This is the middle section of a joint drive's casing, round a strain wave gear. Datum: the rear face of the bearing section in front.

- In front: 80 mm bore, its mouth chamfered 1.4 mm for an O-ring of 1 mm cord, with the main bearing's split outer ring ending at −5 mm. It must be clamped without play, through a 0.3 mm peelable shim.
- Fixed tooth ring: 85 mm diameter, 21.5 to 31.5 mm, twelve M4×16 from the rear on a 75 mm circle. Its peak reaction is 204 N m.
- A turning cup, 62.7 mm across, runs in front of it.
- Motor: an 85 mm spigot with an O-ring, 36 to 40.5 mm, and its flange face at 40.5. A 3 mm dowel at radius 46 stands 3.5 mm out.
- Twelve M4 screws on a 92 mm circle, the nearest 15° to each side of the dowel, and two M3 on the same circle, 90° from it, pass through the length.
- Outside: a housing of 102 mm bore.

Tooth ring and motor must share one centre, that of the 80 mm bore in front, whose bearing carries the cup. Grease inside; 1,500 a year.

Concentricity comes first. One 85 mm bore, cut in a single setting, centres both the tooth ring and the motor's spigot. The dowel must then only fix the angle, so it gets a radial slot, 4 by 3.02 mm, that can't fight the bore.

The case is turned from 6061 tube to 101.88 mm, for 0.12 mm of play in the housing. An inner shoulder 10 mm long takes the tooth ring's screws. Each must pass 204 / (12 × 0.0375) = 453 N, which at a friction of 0.15 needs 3.0 kN of preload. The shoulder's 66 mm opening clears the turning cup by 1.6 mm.

In front, a 79.99 mm spigot centres the case in the bearing section, so it must run true to the 85 mm bore. With the face behind it, it closes the front O-ring's chamfer. It stops 0.3 mm short of the ring, where the shim goes. The cases thus close face to face while the shim sets the clamp. A 20° lead-in protects the motor's O-ring. The long-screw holes leave only 1.25 mm of wall to the 85 mm bore, and 0.9 mm at the mouth of its lead-in, the thinnest place here.

CAD program (build123d, mm):

```python
"""Large gear case. z = 0 is the drive's output seam, and z runs to the rear; the brief's datum, the bearing section's rear face, lies at z = 24.5."""

import math
from dataclasses import dataclass
from typing import NamedTuple
from build123d import *

LOCATE = 0.01  # off the diameter of each fit (H6/h5) that centres the gear, the rotor, an encoder or the tool flange
CASE_PLAY = 0.12  # of a drive in its housing
RING_SHIM = 0.3  # peeled until each ring of the main bearing is nipped as the faces beside it close
FRICTION_SHIM = 0.15  # on both faces of the hub, whose screws alone would slip
EDGE = 0.3  # broken edge
RAMP, O_RING_LEAD = 20, 0.35  # degrees, of each lead-in that a seal passes, and its depth for an O-ring
SEAL_GAP = 2  # at a moving seam
DOWEL = 3
DOWEL_LENGTH = 8
SLOT_PLAY = (1, 0.02)  # of a dowel along and across its slot, which points at the axis, so that the pilot alone centres and the dowel only clocks
PITCH = {2.5: 0.45, 3: 0.5, 4: 0.7, 5: 0.8, 6: 1, 8: 1, 16: 1.5}  # M8 and M16 are the connectors' fine threads
CLEAR = {3: 3.4, 4: 4.5, 5: 5.5, 6: 6.6, 8: 9}
COUNTERBORE = {3: 6, 4: 7.5, 5: 9.5, 6: 11}


class Ring(NamedTuple):
    """A bought bearing or seal."""
    bore: float
    d: float
    width: float


class Bolts(NamedTuple):
    """A circle of screws."""
    d: float
    length: float
    count: int
    circle: float
    first: float = 0


@dataclass(frozen=True)
class Drive:
    """z runs from the seam at the output into the housing; x points to the housing's neck."""
    tag: str
    case_d: float
    spigot_d: float
    spigot_length: float
    neck_bore: float
    flange_recess: tuple  # diameter, depth
    hub_shoulder_d: float
    hub_fillet: float  # at the root of that shoulder; 0 leaves it to the tool's nose
    main_bearing: Ring
    roller_circle: float
    outer_clamp_d: float
    output_seal: Ring
    gear: str
    spline_d: float
    spline_width: float
    tooth_circle: float
    cup_length: float
    boss: tuple  # flexspline's diameter, thickness, bore
    motor_d: float
    rotor_seal: Ring
    front_bearing: Ring
    rear_bearing: Ring
    spring_waves: int  # of the wave spring that preloads it
    spring_free: float  # that spring's free height
    stator: Ring
    winding: float  # height of an end winding
    rotor_bore: float
    tube_seal: Ring
    tube_bearing: Ring
    shaft_flats: float
    brake_d: float
    brake_length: float
    encoder_d: float
    mount: Bolts
    tie: Bolts
    spline: Bolts
    flex: Bolts
    flange: Bolts
    cam: Bolts
    brake: Bolts
    radial: Bolts
    dowel_r: float
    motor_torque: float
    amps: float
    wire_d: float
    brake_torque: float
    rated: float
    peak: float

    bearing_z = property(lambda m: CASE_FRONT + m.output_seal.width + 1)
    seat_z = property(lambda m: m.flange_recess[1] - SEAL_GAP - m.spigot_length)
    hub_z = property(lambda m: m.bearing_z + PILOT)
    nose_z = property(lambda m: m.hub_z - FRICTION_SHIM)
    bearing_end = property(lambda m: m.bearing_z + m.main_bearing.width)
    case_joint = property(lambda m: m.bearing_end + CASE_PILOT)
    cup_z = property(lambda m: m.bearing_end + HUB_SHOULDER)
    hub_end = property(lambda m: m.cup_z + m.boss[1] - 0.5)
    spline_z = property(lambda m: m.cup_z + m.cup_length)
    motor_z = property(lambda m: m.spline_z + m.spline_width)
    motor_face = property(lambda m: m.motor_z + m.spline.d + 0.5)
    motor_joint = property(lambda m: m.motor_face + MOTOR_SPIGOT)
    mount_z = property(lambda m: m.motor_joint + MOTOR_FLANGE)
    mount_head_z = property(lambda m: m.mount_z + 2 * m.mount.d - m.mount.length)
    tie_head_z = property(lambda m: m.mount_z - TIE_TIP - m.tie.length)
    shaft_z = property(lambda m: m.motor_z)
    cam_z = property(lambda m: m.shaft_z - m.cam.length / 2)
    tube_seal_z = property(lambda m: m.cam_z - m.cam.d - 0.5)
    front_z = property(lambda m: m.motor_z + m.rotor_seal.width + LIP)
    floor_z = property(lambda m: m.front_z + m.front_bearing.width)
    stator_z = property(lambda m: m.floor_z + 1 + m.winding)
    stator_end = property(lambda m: m.stator_z + m.stator.width)
    shield_z = property(lambda m: m.stator_end + m.winding + 1 + MOTOR_PILOT)
    brake_z = property(lambda m: m.shield_z + LIP)
    rear_z = property(lambda m: m.brake_z - LIP - WAVE_SPRING - m.rear_bearing.width)
    brake_hub_z = property(lambda m: m.brake_z + 0.5)
    brake_end = property(lambda m: m.brake_z + m.brake_length)
    reader_z = property(lambda m: m.brake_end + 2)
    rotor_ring_z = property(lambda m: m.reader_z + (READER[2] - ENCODER_RING) / 2)
    output_ring_z = property(lambda m: m.rotor_ring_z + READER[2])
    roof_z = property(lambda m: m.reader_z + 2 * READER[2])
    roof_top = property(lambda m: m.roof_z + ROOF)
    tube_end = property(lambda m: m.roof_z + m.tube_bearing.width + EDGE)
    board_z = property(lambda m: m.roof_top + BOARD_POST)
    board_top = property(lambda m: m.board_z + BOARD_THICK)
    tube_d = property(lambda m: m.tube_bearing.bore)
    shaft_bore = property(lambda m: m.tube_seal.bore + (2 if m.tube_d > 15 else 1))
    wall_r = property(lambda m: (m.motor_d + m.stator.d) / 4)
    encoder_seat = property(lambda m: math.floor(m.shaft_flats - 0.5))
    reader_r = property(lambda m: m.encoder_d / 2 + READ_GAP + READER[1] / 2)
    saddle_x = property(lambda m: m.motor_d / 2 - 1)
    saddle_z = property(lambda m: m.brake_z + SADDLE_FLAT - SADDLE[0] / 2 - 0.5)
    band_r = property(lambda m: m.case_d / 2 + BAND_THICK)
    pass_d = property(lambda m: m.motor_d + 2)
    lead_way_r = property(lambda m: m.pass_d / 2 + LEAD_WAY[1] - LEAD_WAY[0] / 2)


CASE_FRONT = 0.5
PILOT, CASE_PILOT, MOTOR_PILOT = 2, 5, 3  # of the flange in the inner ring, of the gear case in the bearing case, and of the end shield in the motor case
MOTOR_SPIGOT, MOTOR_FLANGE = 4.5, 5  # of the motor case, in the gear case and behind it
TIE_TIP = 0.8  # from the tips of the screws that tie a drive together to the housing's web
SPLINE_SEAT = 10  # length of the gear case's shoulder that the circular spline is screwed to
HUB_SHOULDER = 4.7  # from the main bearing's rear end to the cup
LIP = 1.5
WAVE_SPRING = 1
LEAD_WAY = (20, 4.5)  # diameter and depth of the two scallops that let a drive's leads through its housing's web
READER, READ_GAP = (22, 10, 4), 0.3
ENCODER_RING = 3
ROOF = 5
BAND_THICK = 3.5
LARGE = Drive(
    "Large", case_d=102, spigot_d=90, spigot_length=14, neck_bore=74, flange_recess=(52, 4), hub_shoulder_d=56, hub_fillet=0.6,
    main_bearing=Ring(50, 80, 13), roller_circle=64, outer_clamp_d=70, output_seal=Ring(55, 63, 5),
    gear="high-torque cup component set 25, boss bored to 24, 87 N m at 2000 rpm, 140 N m mean, 204 N m peak",
    spline_d=85, spline_width=10, tooth_circle=63.5, cup_length=21.8, boss=(40, 5.3, 24),
    motor_d=82, rotor_seal=Ring(40, 47, 4), front_bearing=Ring(35, 47, 7), rear_bearing=Ring(30, 37, 4), spring_waves=4, spring_free=2.5,
    stator=Ring(51, 70, 30), winding=4, rotor_bore=40, tube_seal=Ring(21, 40, 7), tube_bearing=Ring(20, 27, 4),
    shaft_flats=27.5, brake_d=66, brake_length=13, encoder_d=44,
    mount=Bolts(4, 70, 12, 92, 15), tie=Bolts(3, 60, 2, 92, 90), spline=Bolts(4, 16, 12, 75), flex=Bolts(4, 16, 8, 32),
    flange=Bolts(5, 30, 8, 40, 22.5), cam=Bolts(3, 10, 4, 29), brake=Bolts(3, 12, 3, 57, 30), radial=Bolts(4, 12, 20, 102),
    dowel_r=20.5, motor_torque=2, amps=11.5, wire_d=2, brake_torque=2, rated=140, peak=204)
BOARD_THICK = 1.6
BOARD_POST = 2.5  # over the carrier's roof
SADDLE = (13, 9, 5)
SADDLE_FLAT = 17  # on the carrier's skirt, from its rim
OVER = Rot(180, 0, 0)


class Holes(NamedTuple):
    """Equal holes; each place's z points out of the metal. head: (d, depth) of a counterbore, or (d,) of a countersink."""
    name: str
    places: list
    kind: str  # drill, tap or ream
    d: float
    depth: float
    through: bool = False
    head: tuple = ()


class DowelSlot(NamedTuple):
    """For a dowel of diameter d; it lies along its place's x."""
    place: Location
    d: float
    depth: float
    through: bool = False

    size = property(lambda slot: [slot.d + play for play in SLOT_PLAY])


def polar(r, angle):
    return r * math.cos(math.radians(angle)), r * math.sin(math.radians(angle))


def spots(points, z, up=True):
    return [Pos(x, y, z) * (Location() if up else OVER) for x, y in points]


def circle_of(bolts, z, up=True):
    return spots([polar(bolts.circle / 2, bolts.first + k * 360 / bolts.count) for k in range(bolts.count)], z, up)


def outline(*corners):
    """The points of a half section, from corners (r, z) or (r, z, chamfer)."""
    points = []
    for before, corner, after in zip(corners[-1:] + corners[:-1], corners, corners[1:] + corners[:1]):
        here, size = Vector(corner[:2]), corner[2] if len(corner) > 2 else 0
        points += [here + (Vector(other[:2]) - here).normalized() * size for other in (before, after)] if size else [here]
    return [(p.X, p.Y) for p, following in zip(points, points[1:] + points[:1]) if (following - p).length > 1e-6]


def half_section(*corners):
    """A face to revolve about z."""
    return Face(Wire.make_polygon([(r, 0, z) for r, z in outline(*corners)]))


def turned(*corners):
    return Solid.revolve(half_section(*corners), 360, Axis.Z)


def ramp(depth):
    """The length of a seal's lead-in."""
    return depth / math.tan(math.radians(RAMP))


def cut_slot(slot):
    with BuildSketch(Plane(slot.place)) as mouth:
        SlotOverall(*slot.size)
    extrude(mouth.sketch, amount=-slot.depth, mode=Mode.SUBTRACT)


def drilled_depth(holes):
    """How deep the drill's full diameter goes."""
    extra = {"drill": 0, "ream": 0.5, "tap": 3 * PITCH.get(holes.d, 0)}[holes.kind]
    return holes.depth + (0 if holes.through else extra)


def cut(*patterns):
    """Takes these holes out of the part that is being built."""
    for holes in patterns:
        r, deep = holes.d / 2, drilled_depth(holes)
        core = r - {"drill": 0, "ream": 0.1, "tap": PITCH.get(holes.d, 0) / 2}[holes.kind]
        if len(holes.head) == 2:
            mouth = [(holes.head[0] / 2, 0), (holes.head[0] / 2, -holes.head[1]), (r, -holes.head[1])]
        else:
            mouth = [(holes.head[0] / 2, 0), (r, r - holes.head[0] / 2)] if holes.head else [(r, 0)]
        step = [(core, -holes.depth), (core, -deep)] if deep > holes.depth else []
        point = (0, -deep if holes.through else -deep - core * math.tan(math.radians(20)))
        with Locations(*holes.places):
            add(turned((0, 0.2), (mouth[0][0], 0.2), *mouth, (r, -holes.depth), *step, point), mode=Mode.SUBTRACT)


def counterbore(d, depth=None):
    return COUNTERBORE[d], depth or d + 0.5


def long_holes(m, start, end, heads=False):
    """For the screws that go through into the housing, and the two that tie the drive together."""
    return [Holes(name, circle_of(pattern, start, False), "drill", CLEAR[pattern.d if heads else m.mount.d], end - start, True, counterbore(pattern.d, z - start) if heads else ())
            for name, pattern, z in (("long screws", m.mount, m.mount_head_z), ("tie screws", m.tie, m.tie_head_z))]


def gear_case_section(m):
    """It closes on the bearing case's face, and its spigot nips the split outer ring through a shim. The circular spline is screwed to its shoulder from the rear,
    and one bore centres both that spline and the motor."""
    r, spigot, relief, bore = (m.case_d - CASE_PLAY) / 2, (m.main_bearing.d - LOCATE) / 2, m.outer_clamp_d / 2, m.spline_d / 2
    tip, start, end, shoulder = m.bearing_end + RING_SHIM, m.case_joint, m.motor_joint, m.spline.circle / 2 - m.spline.d - 0.5
    return [(relief, tip), (spigot, tip, EDGE), (spigot, start), (r, start, EDGE), (r, end, EDGE), (bore + O_RING_LEAD, end), (bore, end - ramp(O_RING_LEAD)), (bore, m.spline_z),
            (shoulder, m.spline_z, EDGE), (shoulder, m.spline_z - SPLINE_SEAT), (relief, m.spline_z - SPLINE_SEAT - 2)]


def case_dowel(m):
    """One dowel clocks the gear case, the motor case and the housing."""
    return -m.mount.circle / 2, 0


def gear_case_holes(m):
    return [*long_holes(m, m.case_joint, m.motor_joint),
            Holes("spline screws", circle_of(m.spline, m.spline_z), "tap", m.spline.d, m.spline.length - m.spline_width + 1.5)]


def gear_case_slot(m):
    return DowelSlot(Pos(*case_dowel(m), m.motor_joint), DOWEL, DOWEL_LENGTH / 2 + 0.5)


m = LARGE
corners = gear_case_section(m)
holes = gear_case_holes(m)
slot = gear_case_slot(m)

with BuildPart() as piece:
    revolve(half_section(*corners), Axis.Z)
    cut(*holes)
    if slot:
        cut_slot(slot)

result = piece.part
```
